When our 1.5 kg humanoid falls backward, its backpack hits the floor. Design a guard for the backpack's sides that lands first and hands the blow to the backpack's lid. One design should fit left and right.

Datum: the lid's front rim at mid-height, on its side face; x backward, y up, z outward. The lid is 66 mm high and 32.5 mm deep, with a flat rear wall at least 40 mm high. Its side has pilot holes for 2 mm screws at x 8.5, y ±20, right through 4.2 mm of plastic. It also has 4.6 mm holes through its 1.8 mm wall at x 22, y ±10.

A servo lead leaves just in front of the rim at y 12, so nothing may stand forward of x = 0. The elbow swings past 13 mm off the lid's side.

The guard is in plain view. Please plan for 2,000 a year.

To land first, the guard must stand proud of the lid. It is 88 mm high against the lid's 66, and its rear edge is at x 35, about 2.5 mm behind the lid. At 9.5 mm thick it leaves 3.5 mm to the elbow.

The blow should not go through the screws. The rear wall therefore runs on as a lip, 36 mm tall, that laps 3 mm behind the lid and pushes on its rear wall. Two 4.4 mm pegs in the lid's 4.6 mm holes take blows from above or below. Two screws only hold the guard on; their seats are 2 mm thick, so 6 mm screws enter by 4 mm.

It is moulded in ABS as a hollow shell with a 2.4 mm outer skin, and thin ribs tie the pegs to the rear wall. Upper and lower halves are alike, so the same piece turned over fits the other side. The screws' wells open into shallow slots in the outer face.

CAD program (FreeCAD, mm):

```python
"""Backpack wing. Guard on each side of the backpack: x backward, y up, z outward. Its rear wall runs on as a lip behind the lid."""

import math
import FreeCAD as App
import Part
from FreeCAD import Vector

CLEAR = 2.4
HEAD_ROOM = 4.4
SCREW_SEAT = 2  # under the head of a 2 x 6 screw, so that it grips two diameters
DRAFT = 1
LEAST_DRAFT, BLEND, LEAD_IN = 0.6, 0.5, 0.3
PACK_WALL = 1.8
PACK_SPLIT = 16.6
PACK_DEPTH = 49.1
WING_T, WING_H, WING_DEPTH, WING_TOP, WING_CHAMFER = 9.5, 88, 35, 13, 21
WING_SLOTS, WING_SLOT_X, WING_SLOT_W, WING_SCREW = [(14, 26), (28.5, 35), (37.5, 46)], 8.5, 8, 20
WING_EYES = [(16, -36), (16, 36)]
WING_LIP = (36, 3)
WING_PEGS = [(22, -10), (22, 10)]
WING_PEG_D = 4.4


def lean(height, angle=DRAFT):
    return height * math.tan(math.radians(angle))


def outline(corners, z, inset=0):
    """A wire at height z through convex corners (x, y, radius), moved inward by the inset."""
    spots, legs = [Vector(x, y, z) for x, y, r in corners], []
    for k, (spot, corner) in enumerate(zip(spots, corners)):
        back = (spots[k - 1] - spot).normalize()
        on = (spots[(k + 1) % len(spots)] - spot).normalize()
        inward, half = (back + on).normalize(), back.getAngle(on) / 2
        tip, radius = spot + inward * (inset / math.sin(half)), max(corner[2] - inset, 0)
        reach, crown = radius / math.tan(half), radius / math.sin(half) - radius
        legs.append((tip + back * reach, tip + inward * crown, tip + on * reach))
    edges = []
    for before, leg in zip(legs[-1:] + legs, legs):
        if (leg[0] - before[2]).Length > 1e-5:
            edges.append(Part.LineSegment(before[2], leg[0]).toShape())
        if (leg[2] - leg[0]).Length > 1e-5:
            edges.append(Part.Arc(*leg).toShape())
    return Part.Wire(edges)


def oblong(x0, x1, y0, y1, radius=0):
    return [(x0, y0, radius), (x1, y0, radius), (x1, y1, radius), (x0, y1, radius)]


def edges_at(shape, z):
    return [e for e in shape.Edges if abs(e.CenterOfMass.z - z) < 1e-5]


def pad(corners, start, end, taper, blend=0):
    """A solid between two heights; the taper narrows it on the way, and a blend rounds its far end."""
    inset = lean(abs(end - start), taper)
    body = Part.makeLoft([outline(corners, start), outline(corners, end, inset)], True, True)
    if blend:
        body = body.makeFillet(blend, edges_at(body, end))
    return body


def posts(points, diameter, start, end, taper=0):
    """Round posts along z, with that diameter at the start."""
    height, way = abs(end - start), Vector(0, 0, math.copysign(1, end - start))
    if taper:
        return [Part.makeCone(diameter / 2, diameter / 2 - lean(height, taper), height, Vector(x, y, start), way)
                for x, y in points]
    return [Part.makeCylinder(diameter / 2, height, Vector(x, y, start), way) for x, y in points]


def pegs(points, diameter, start, end):
    """Round posts with a lead-in at their end."""
    neck = end - math.copysign(LEAD_IN, end - start)
    return posts(points, diameter, start, neck) + posts(points, diameter, neck, end, 45)


WING_SCREWS = [(WING_SLOT_X, y) for y in (-WING_SCREW, WING_SCREW)]


def wing_rim(inset, rear=None):
    top, rear = WING_H / 2 - inset, rear or WING_DEPTH - inset
    half = [(inset, -top, 3), (WING_TOP - 0.4 * inset, -top, 3), (rear, WING_CHAMFER - top - 0.6 * (WING_DEPTH - rear), 3)]
    return half + [(x, -y, r) for x, y, r in half[::-1]]


x0, x1 = WING_SLOT_X - WING_SLOT_W / 2, WING_SLOT_X + WING_SLOT_W / 2
lid, floor, (lip, lap) = PACK_DEPTH - PACK_SPLIT + 0.05, WING_T - 2.4, WING_LIP

wing = pad(wing_rim(0), 0, WING_T, 2 * DRAFT)
wing = wing.makeChamfer(1, edges_at(wing, WING_T))
wing = wing.cut(pad(wing_rim(PACK_WALL, lid), 0, floor, 2 * DRAFT, BLEND))

added = [pad(oblong(lid, WING_DEPTH, -lip / 2, lip / 2), 0, -lap, DRAFT, BLEND)]
added += posts(WING_PEGS, WING_PEG_D, 0, floor, -DRAFT)
added += pegs(WING_PEGS, WING_PEG_D, 0, -PACK_WALL - LEAD_IN)
for x, y in WING_PEGS:
    added.append(pad(oblong(x, lid + 0.5, y - 0.7, y + 0.7), floor, 0.3, DRAFT))
added += posts(WING_SCREWS, 7, 0, WING_T - 2, -DRAFT)
for body in added:
    wing = wing.fuse(body)
wing = wing.removeSplitter()

removed = posts(WING_PEGS, 2, -PACK_WALL - LEAD_IN, floor - 1, LEAST_DRAFT)
removed += posts(WING_EYES, 2, floor - 1, WING_T)
for side in (1, -1):
    for y0, y1 in WING_SLOTS:
        removed.append(pad(oblong(x0, x1, side * y0, side * y1, 1), WING_T, WING_T - 1.2, 10))
removed += posts(WING_SCREWS, HEAD_ROOM, SCREW_SEAT, WING_T, -DRAFT)
removed += posts(WING_SCREWS, CLEAR, 0, WING_T)
for body in removed:
    wing = wing.cut(body)

result = wing.removeSplitter()
Part.show(result)
```
